Wanted: a folding propeller blade for a rotor that turns clockwise seen from above, three to a rotor and 9,000 a year. It swings on a 3.8 mm post, 9 mm from the shaft's axis, between two plates 3.5 mm apart. A 7 mm centre post stands on the axis. Under the root goes a wave washer, 6.2 mm outside and 4.1 mm inside, which works at 0.4 mm height and keeps the blade folded by friction. The tip may reach 90 mm from the axis.

The three blades together lift 18 N at about 22,000 rpm, with a pitch near 3.6 inches. Blades hit grass and stones, and buyers replace them often, so they should be cheap.

A cheap twisted shape in these numbers is a moulding, and the pull asks for a strong plastic, so I choose nylon with 30 % glass. The tip reaches 85.5 mm. The blade weighs about 2 g with its centre of mass 35 mm out, so it pulls 0.002 × 0.035 × 2,304² = 372 N.

The root is 10 mm wide and 3.4 mm thick round a 4 mm hole. That leaves 19.6 mm² and a stress of 19 MPa. It clears the centre post by 0.5 mm. A recess 0.3 mm deep underneath houses the washer, which presses the root against the upper plate.

Seen from above, the blade is widest, 16.9 mm, at 30 mm radius. At 55 mm the blade drops 3.6 mm over 13.6 mm, a pitch of 91 mm. Thickness falls from 3 mm just outside the root to 0.85 mm at the upturned tip. Along the outer blade only the last 0.7 mm tapers to a 0.4 mm trailing edge, so the melt can fill it.

CAD program (CadQuery, mm):

```python
"""CW blade, pointing to +x with its upper side to +z. The origin is on the pivot, halfway up the root; the shaft's axis is at x = -9.
The radii in BLADE count from the shaft's axis, and hand = -1 mirrors its y values, so the leading edge lies toward -y."""

import math
import cadquery as cq

HUB_GAP = 3.5
PIVOT_R = 9
ROOT_R, ROOT_T, ROOT_HOLE, ROOT_REACH = 5, 3.4, 4, 1.5
WAVE_D = 6.2
WAVE_HIGH = 0.4
WAVE_SEAT_D, WAVE_SEAT_DEPTH = WAVE_D + 0.4, WAVE_HIGH - (HUB_GAP - ROOT_T)
CAMBER, NECK_EDGE = 0.06, 1.6
LEAST_WALL, TRAILING_EDGE, TAIL_TAPER = 0.85, 0.4, 0.7  # the section keeps a wall that fills, and tapers to its trailing edge only in the last stretch
BLADE = [  # radius, leading edge y and z, trailing edge y and z, thickness, share of the camber; z from the middle of the root
    (12, 3.6, 0, -3.6, 0, 3, 0), (14, 4.3, 0.1, -4.7, -0.2, 3, 0), (17, 5.6, 0.9, -6.4, -1.4, 2.8, 0.4), (22, 7.4, 2.9, -8.4, -3, 2.3, 0.9),
    (30, 7.7, 3.7, -9.2, -3.2, 1.9, 1), (41, 7.3, 3.3, -8.5, -2.2, 1.5, 1), (55, 6.6, 2.6, -7, -1, 1.25, 1), (68, 5.6, 2, -5.3, -0.3, 1.1, 1),
    (77.5, 4.5, 1.7, -4.4, 0, 1, 1), (82.5, 2.6, 1.9, -4.5, 0.7, 0.95, 1), (85.5, -1.2, 2.9, -5.1, 2.3, 0.85, 1)]
BLADE_STATIONS = (12, 13.5, 15, 17, 19.5, 22, 25, 29, 34, 40, 46, 53, 60, 66, 72, 76.5, 80, 82.5, 84.3, 85.5)
CHORD_STEPS = 8


def between(rows, x):
    """The row at x, on curves that pass through the given rows and never overshoot them."""
    rates = [[(v - u) / (b[0] - a[0]) for u, v in zip(a, b)] for a, b in zip(rows, rows[1:])]
    slopes = [rates[0], *([2 * p * q / (p + q) if p * q > 0 else 0 for p, q in zip(a, b)] for a, b in zip(rates, rates[1:])), rates[-1]]
    k = max(i for i in range(len(rows) - 1) if rows[i][0] <= x)
    h = rows[k + 1][0] - rows[k][0]
    t = (x - rows[k][0]) / h
    return [(1 + 2 * t) * (1 - t) ** 2 * a + t * (1 - t) ** 2 * h * p + t * t * (3 - 2 * t) * b + t * t * (t - 1) * h * q for a, b, p, q in zip(rows[k], rows[k + 1], slopes[k], slopes[k + 1])]


def camber_line(radius, hand, side=0):
    """Points (y, z) of a blade section from its round nose to the trailing edge: on its back (1), camber line (0) or face (-1)."""
    _, y0, z0, y1, z1, thick, share = between(BLADE, radius)
    wall, edge = (least + (1 - share) * (NECK_EDGE - least) for least in (LEAST_WALL, TRAILING_EDGE))
    knee = 1 - TAIL_TAPER / (y0 - y1)
    points = []
    for s in [*((k / CHORD_STEPS) ** 2 for k in range(CHORD_STEPS + 1)), 1 / knee]:
        t = s * knee
        fullness = 1.5 * math.sqrt(3 * s) * (1 - s)  # 1 at a third of the chord
        depth = (thick - 0.6 * wall) * fullness + wall * math.sqrt(s) if s <= 1 else edge
        rise = 4 * t * (1 - t) * CAMBER * share * (y0 - y1) + side * depth / 2
        points.append((hand * (y0 + (y1 - y0) * t), z0 + (z1 - z0) * t + rise))
    return points


hand = -1

sections = []
for radius in BLADE_STATIONS:
    points = [*camber_line(radius, hand, 1)[:0:-1], *camber_line(radius, hand, -1)]
    section = (
        cq.Workplane("YZ", origin=(radius - PIVOT_R, 0, 0))
        .spline(points[1:-1], parameters=list(range(len(points) - 2)))
        .lineTo(*points[-1])
        .lineTo(*points[0])
        .close()
    )
    sections.append(section.val())
blade = cq.Workplane(obj=cq.Solid.makeLoft(sections))

root = (
    cq.Workplane("XY", origin=(ROOT_REACH / 2, 0, 0))
    .slot2D(ROOT_REACH + 2 * ROOT_R, 2 * ROOT_R)
    .extrude(ROOT_T / 2, both=True)
)
underside = cq.Workplane(cq.Plane(origin=(0, 0, -ROOT_T / 2), xDir=(1, 0, 0), normal=(0, 0, -1)))

result = (
    blade.union(root)
    .copyWorkplane(underside)
    .pushPoints([(0, 0)])
    .cboreHole(ROOT_HOLE, WAVE_SEAT_D, WAVE_SEAT_DEPTH)
)
```
